- This is the lower half of a pipe clamp on the back of a rock breaker's boom.
- Datum: the clamp's single M8 bolt, at the height of the pipes' centres.
- Pipes: 20 mm diameter, 18 mm inward of the bolt; 25 mm diameter, 21 mm outward.
- The boom's steel top plate lies 38 mm below the pipes' centres and ends 12 mm outward of the bolt. Two of the clamps stand instead on a 25 mm plate edge, from 16 mm inward to 9 mm outward.
- The upper half starts 0.5 mm above the pipes' centres. The bolt reaches 19 mm below them.
- Load: up to 0.8 m of both pipes, about 2.5 kg with their oil, with hammer shock and pressure surges.
- Quantity: 360 a year, used outdoors.

The boom is welded steel and shakes all day, so the lower half is S355 and is welded to it. It is cut from 20 mm plate with both half-round seats in its outline. Only the thread is left to machine, and that is done after welding, so heat can't spoil it.

The block is 79.5 mm wide: each pipe has 9 mm of steel on its outer side. The outer end overhangs the boom's plate by 30 mm, which the 25 mm of steel under the larger pipe carries easily.

One bolt between the pipes presses on both. The thread leaves 4 mm of wall to one seat and 4.5 to the other. It is 22 mm long, more than the bolt uses, and its drilling ends almost 10 mm above the weld.

The top face stops 0.5 mm below the pipes' centres. With the same gap above, the bolt grips the pipes before the halves can touch.

The model, in build123d:

```python
"""Twin clamp, lower half. From the brief's datum x runs outward and y up; z runs along the pipes, with the bolt's axis at z = 10."""

import math
from collections import namedtuple
from itertools import pairwise
from build123d import *

Drilled = namedtuple("Drilled", "at along d depth thread pitch", defaults=(0, 0))  # thread: its length, if d is tapped
COARSE = {6: 1, 8: 1.25, 10: 1.5, 12: 1.75, 16: 2, 20: 2.5, 24: 3, 30: 3.5}


def path(points, closed=False):
    """Straights and arcs. (x, y) is a corner; (x, y, r) is a circle that the line passes round, turning left if r > 0."""
    stops = [(Vector(*p[:2]), p[2] if len(p) > 2 else 0) for p in points]
    straights, edges = [], []
    for (a, ra), (b, rb) in pairwise(stops + stops[:closed]):
        ahead = (b - a).normalized().rotate(Axis.Z, math.degrees(math.asin((ra - rb) / (b - a).length)))
        right = Vector(ahead.Y, -ahead.X)
        straights.append((a + right * ra, b + right * rb, ahead))
    for (start, end, ahead), following in zip(straights, [*straights[1:], straights[0] if closed else None]):
        edges.append(Edge.make_line(start, end))
        if following and (following[0] - end).length > 1e-6:
            edges.append(Edge.make_tangent_arc(end, ahead, following[0]))
    return Wire(edges)


def outline(points):
    return Face(path(points, closed=True))


def facing(at, out):
    """A place with its z along out."""
    return Plane(at, z_dir=out).location


def drill_size(hole):
    """Diameter and depth of the drilling: a thread's core hole runs on three pitches, unless its depth is given."""
    pitch = hole.pitch or COARSE.get(hole.d, 0)
    return (hole.d - pitch, hole.depth or hole.thread + 3 * pitch) if hole.thread else (hole.d, hole.depth)


def drill(holes, point=True):
    """Drilled and tapped holes, with the drill's point."""
    cuts = []
    for hole in holes:
        diameter, depth = drill_size(hole)
        core = diameter / 2
        wall = [(hole.d / 2, 0), (hole.d / 2, hole.thread), (core, hole.thread)] if hole.thread else [(core, 0)]
        section = outline([(0, 0), *wall, (core, depth), (0, depth + point * core / math.tan(math.radians(59)))])
        cuts.append(facing(hole.at, hole.along) * Solid.revolve(Plane.XZ * section, 360, Axis.Z))
    if cuts:
        add(cuts, mode=Mode.SUBTRACT)


def plate(shape, thickness, cut=(), holes=()):
    """A flat plate with round cut-outs (x, y, diameter) and drilled holes."""
    with BuildPart() as part:
        with BuildSketch():
            add(shape)
            for x, y, diameter in cut:
                with Locations((x, y)):
                    Circle(diameter / 2, mode=Mode.SUBTRACT)
        extrude(amount=thickness)
        drill(holes)
    return part.part


LUG = 20  # thickness of the clamp's plate
PIPE_HEIGHT = 38
CLAMP_GAP = 1
CAP_HEIGHT = 26
PIPES = {"dipper": (80, 20, 590, 1930), "tilt": (118, 20, 660, 4250), "hammer": (157, 25, 710, 4350)}  # side, size, from, to along the back
CLAMP_WEB, CLAMP_BOLTS = 9, (99, 136)
SINGLE_BOLTS = 22
CLAMPS = {"wide": ([(s * side, size) for side, size, *_ in PIPES.values() for s in (-1, 1)], [s * x for x in CLAMP_BOLTS for s in (-1, 1)]),
          "twin": ([(PIPES[name][0] - CLAMP_BOLTS[1], PIPES[name][1]) for name in ("tilt", "hammer")], [0]),
          "single": ([(0, PIPES["hammer"][1])], [-SINGLE_BOLTS, SINGLE_BOLTS])}


def clamp_holes(kind, cap):
    if cap:
        return [Drilled((x, CAP_HEIGHT, LUG / 2), (0, -1, 0), 9, CAP_HEIGHT + 2) for x in CLAMPS[kind][1]]
    return [Drilled((x, -CLAMP_GAP / 2, LUG / 2), (0, -1, 0), 8, 0, 22) for x in CLAMPS[kind][1]]


kind = "twin"
cap = False

pipes, bolts = CLAMPS[kind]
edges = [x + side * (size / 2 + CLAMP_WEB) for x, size in [*pipes, *((x, 6) for x in bolts)] for side in (-1, 1)]
left, right = min(edges), max(edges)
if cap:
    shape = [(left, CLAMP_GAP / 2), (right, CLAMP_GAP / 2), (right - 10, CAP_HEIGHT - 10, 10), (left + 10, CAP_HEIGHT - 10, 10)]
else:
    shape = [(left, -PIPE_HEIGHT), (right, -PIPE_HEIGHT), (right, -CLAMP_GAP / 2), (left, -CLAMP_GAP / 2)]

result = plate(outline(shape), LUG, [(x, 0, size) for x, size in pipes], clamp_holes(kind, cap))
```
